A hand wheel turns on a 17 mm shaft in two sealed 6003 bearings (17 × 35 × 10 mm). The outer rings are pressed into the housing against shoulders that are 104 mm apart, and the housing's bore between them is 27 mm.

An M8 screw at the shaft's end pulls the wheel's hub, both inner rings and whatever stands between them against a shoulder on the shaft, with 6 kN. Your part is what stands between. It turns with the shaft, must not press the bearings against each other, and may touch only the inner rings, which are 22.8 mm in outside diameter. The place is dry. 300 a year.

Length is what matters here. A spacer of 104 mm, the same as the distance between the housing's shoulders, would leave nothing in hand: 6 kN would shorten it by 0.024 mm, and if it were faced a little short, the screw would press the bearings against each other. So this one is 104.1 to 104.2 mm long, and drawn at 104.15 mm. I ask the housing's designer to hold the shoulders to 104 ± 0.05 mm. With both bearings pressed home, the longer spacer would force the inner rings apart and load the balls too. So only the first bearing goes home against its shoulder; the second is pressed in by both its rings, and only until the inner one meets the spacer. Meanwhile the first stands on both its rings, on a tool with a pin through both bores, which keeps the spacer central. The second bearing's outer ring then stands 0.05 to 0.25 mm off its shoulder, held by its press fit. Tightening the screw then clamps the inner rings without loading the balls. If a hard push on the wheel ever drives that outer ring home, the wheel gains at most 0.25 mm of end play. I saw it from steel tube and face both ends to length, which also makes them square to the bore.

The tube is 22 mm outside and 18 mm inside. It clears the shaft by 0.5 mm all round and slides on easily. Its outside is smaller than the 22.8 mm rings, but when it sits 0.5 mm to one side it reaches 11.5 mm from the shaft's axis, 0.1 mm past their edge, where it could rub on the seals. Both ends therefore have a 0.5 mm chamfer outside, so that their faces reach 11 mm at most. Even to one side, the tube is 2 mm clear of the housing. The section of 126 mm² carries 6 kN at 48 MPa, and the chamfered ends, with 92 mm², at 65 MPa, both well within S235. Zinc plating keeps it from rusting in store.

The model, in CadQuery:

```python
"""Column spacer."""

import cadquery as cq

COLUMN_H = 144
COLUMN_BEARING = (17, 22.8, 35, 10)  # 6003
COLUMN_SEAT = 20


def tube(outside, inside, length):
    return cq.Workplane("XY").circle(outside / 2).circle(inside / 2).extrude(length)


COLUMN_SEATS = (COLUMN_SEAT, COLUMN_H - COLUMN_BEARING[3])
COLUMN_SPACER = (22, 18)
SPACER_EXCESS = 0.15  # within 0.05; it is longer than the shoulders are apart, so that the screw can't load the balls
SPACER_CHAMFER = 0.5  # keeps the ends within the inner rings when the spacer sits to one side

spacer = (
    tube(*COLUMN_SPACER, COLUMN_SEATS[1] - COLUMN_SEAT - COLUMN_BEARING[3] + SPACER_EXCESS)
    .edges("%CIRCLE")
    .edges(cq.selectors.RadiusNthSelector(-1))
    .chamfer(SPACER_CHAMFER)
)

result = spacer
```
